A small aircraft's two circuit boards must sit above its battery, between body walls 52 mm apart. With the datum on the floor below the wing's leading edge, y forward and z up, the battery is 30 mm wide and reaches z = 15.5, a protection board 16 mm wide along its middle makes the stack 19 mm high, and the boards' undersides lie at z = 23.7: one of 50 x 40 mm centred at y = 1 with screw holes at x = ±21.5, y = 0, and one 36 mm square centred at y = 40 with 3.2 mm holes on a 30.5 mm square. Magnets of 3 x 2 mm must meet those of a floor door at x = ±18, y = -12.5 and 42.5, which hangs with the battery and weighs 55 g, and those of a hatch, which slopes 3.1° down toward the nose, at x = ±22.5, y = 27, z = 39.6; the floor has edge notches from y = -23 to -18, a steel stud swings to y = -22, and two trays are needed a year.

One piece has to place two boards and six magnets and keep hard points away from a lithium battery. PA12 powder printing joins all that without tooling.

- The plate is 1.4 mm thick, its underside at z = 20, which leaves 1 mm over the battery stack. Six windows lighten it.
- Four 5 mm legs reach down to the door and hold the magnets that meet its own. Two posts rise to the hatch's magnets.
- Feet run out from the legs to the walls and stand on the floor's rims, and the rear pair have tabs that drop into the floor's notches.
- A wall 18 mm wide at the rear stands between the battery and the swinging stud.
- Screw bosses are blind: 5.6 mm of hole in 6.6 mm of boss, so no screw point faces the battery. They end at z = 17.1, to the sides of the protection board and 1.6 mm higher than the battery's own top.
- The square board has two screws at the rear and two tapered pegs at the front. The other has two screws, and rests on a ledge at each end.

The part in build123d (millimetres):

```python
"""Avionics tray. A table over the battery, with the two boards one behind the other under the hatch.

The origin is at the wing's leading edge, 44 mm above the floor: add 44 to z here for the height over the floor.
"""

import math
from build123d import *

ROOT_X = 30
PLAY = 0.2
GLUE_GAP = 0.2
SCREW_PILOT = 1.7
FOAM = 4
BODY_END = -160
NOSE_TIP = (101, -27, 0)
BACK = [(2, 1, 0), (63, -2.3, 80), (101, -13, 17), NOSE_TIP]
BELLY = [NOSE_TIP, (101, -41, 15), (60, -48, 140), (-68, -48, 90), (BODY_END, -30, 0)]
DOOR_Y = 15
MAGNET_D, MAGNET_T, MAGNET_POST_D, DOOR_MAGNET_PITCH, HATCH_MAGNET = 3, 2, 5, (36, 55), (22.5, 25.5)
FLANGE_T = 1.4
FLOOR_Z = BELLY[2][1] + FOAM
TAB_T = 2.6
TAB_Z = (FLOOR_Z - FOAM + PLAY, FLOOR_Z + 2.8)
BOARD_Z, BOARD_T = -20.3, 1.6
TRAY_Z, TRAY_Y, TRAY_TAB_Y, TRAY_WINDOW = (-24, -22.6), (-20.2, 58.5), (-23, -18), (15, 22)
AUTOPILOT_Y = 40
AUTOPILOT_PITCH = 30.5
AUTOPILOT_HOLE = 3.2
AUTOPILOT_PILOT = 2.3
MIXER_Y = 1
MIXER_SIZE = (50, 40)
MIXER_SCREW = (21.5, -1)


def spot(place, *point):
    return (place * Pos(*point)).position


def block(x, y, z, mode=Mode.ADD):
    """A box between two values on each axis."""
    with Locations((sum(x) / 2, sum(y) / 2, sum(z) / 2)):
        Box(abs(x[1] - x[0]), abs(y[1] - y[0]), abs(z[1] - z[0]), mode=mode)


def bar(start, end, d, mode=Mode.ADD):
    """A round bar or bore between two points."""
    run = Vector(end) - Vector(start)
    add(Solid.make_cylinder(d / 2, run.length, Plane(start, z_dir=run)), mode=mode)


def bore(start, end, d, lead=0.3):
    """A bore with a lead-in at its mouth."""
    bar(start, end, d, Mode.SUBTRACT)
    add(Solid.make_cone(d / 2 + lead, d / 2, lead, Plane(start, z_dir=Vector(end) - Vector(start))), mode=Mode.SUBTRACT)


def outline(corners):
    """A sketch through corners (u, v) or (u, v, radius)."""
    with BuildSketch() as sketch:
        with BuildLine():
            Polyline(*[c[:2] for c in corners], close=True)
        make_face()
        for u, v, *radius in corners:
            if radius and radius[0]:
                fillet(sketch.vertices().sort_by_distance((u, v, 0))[0], radius[0])
    return sketch.sketch


DOOR = Pos(0, DOOR_Y, FLOOR_Z)
HATCH = Pos(0, *BACK[0][:2]) * Rot(math.degrees(math.atan2(BACK[1][1] - BACK[0][1], BACK[1][0] - BACK[0][0])), 0, 0)
DOOR_CATCHES = [DOOR * place * Rot(180, 0, 0) for place in GridLocations(*DOOR_MAGNET_PITCH, 2, 2)]
HATCH_CATCHES = [HATCH * Pos(side * HATCH_MAGNET[0], HATCH_MAGNET[1], -FOAM) for side in (1, -1)]
MIXER = Pos(0, MIXER_Y, BOARD_Z)
MIXER_HOLES = [Pos(side * MIXER_SCREW[0], MIXER_SCREW[1]) for side in (1, -1)]
AUTOPILOT = Pos(0, AUTOPILOT_Y, BOARD_Z)
AUTOPILOT_SCREWS, AUTOPILOT_PEGS = [[Pos(side * AUTOPILOT_PITCH / 2, row * AUTOPILOT_PITCH / 2) for side in (1, -1)] for row in (-1, 1)]

half, (rear, front), (low, high) = ROOT_X - FOAM, TRAY_Y, TRAY_Z
wide, narrow, ledge = half - 0.5, half - 5, MIXER_Y + MIXER_SIZE[1] / 2
with BuildPart() as tray:
    with BuildSketch(Plane.XY.offset(low)):
        add(outline([(0, rear), (wide, rear), (wide, 30), (narrow, 36), (narrow, front, 4), (0, front)]))
        mirror(about=Plane.YZ)
        with Locations((0, (rear + front) / 2)):
            with GridLocations(TRAY_WINDOW[0] + 3, TRAY_WINDOW[1] + 3, 2, 3):
                RectangleRounded(*TRAY_WINDOW, 3, mode=Mode.SUBTRACT)
    extrude(amount=high - low)
    # A guard between the battery and the stud; it and a ledge bear the mixer board's edges
    block((-9, 9), (rear, rear + FLANGE_T), (FLOOR_Z, low))
    block((-9, 9), (rear, rear + 2), (high, BOARD_Z))
    block((-narrow, narrow), (ledge - 1.4, ledge), (low, BOARD_Z))
    # Legs with the door's magnets, whose feet stand on the belly; the rear feet have tabs
    for x, y, _ in [catch.position for catch in DOOR_CATCHES]:
        bar((x, y, FLOOR_Z), (x, y, high), MAGNET_POST_D)
        block((x, math.copysign(half, x)), (y - 2, y + 2), (FLOOR_Z, TAB_Z[1]))
    for side in (1, -1):
        edge = (side * half, side * (half - TAB_T))
        block(edge, (TRAY_TAB_Y[0], DOOR_Y - DOOR_MAGNET_PITCH[1] / 2), (FLOOR_Z, TAB_Z[1]))
        block(edge, TRAY_TAB_Y, TAB_Z)
    # Posts with the hatch's magnets
    for catch in HATCH_CATCHES:
        bar(catch.position, spot(catch, 0, 0, (low + high) / 2 - catch.position.Z), MAGNET_POST_D)
    for catch in DOOR_CATCHES + HATCH_CATCHES:
        bar(catch.position, spot(catch, 0, 0, -MAGNET_T), MAGNET_D + GLUE_GAP, Mode.SUBTRACT)
    # Bosses, blind so that no screw's point faces the battery
    for board, holes, pilot in ((MIXER, MIXER_HOLES, SCREW_PILOT), (AUTOPILOT, AUTOPILOT_SCREWS, AUTOPILOT_PILOT)):
        for hole in holes:
            bar(spot(board * hole, 0, 0, 0), spot(board * hole, 0, 0, -6.6), 6)
            bore(spot(board * hole, 0, 0, 0), spot(board * hole, 0, 0, -5.6), pilot)
    for peg in AUTOPILOT_PEGS:
        bar(spot(AUTOPILOT * peg, 0, 0, 0), spot(AUTOPILOT * peg, 0, 0, low - BOARD_Z), 6)
        add(Solid.make_cone(AUTOPILOT_HOLE / 2 - 0.1, AUTOPILOT_HOLE / 2 - 0.4, BOARD_T + 1, Plane(AUTOPILOT * peg)))

result = tray.part
```
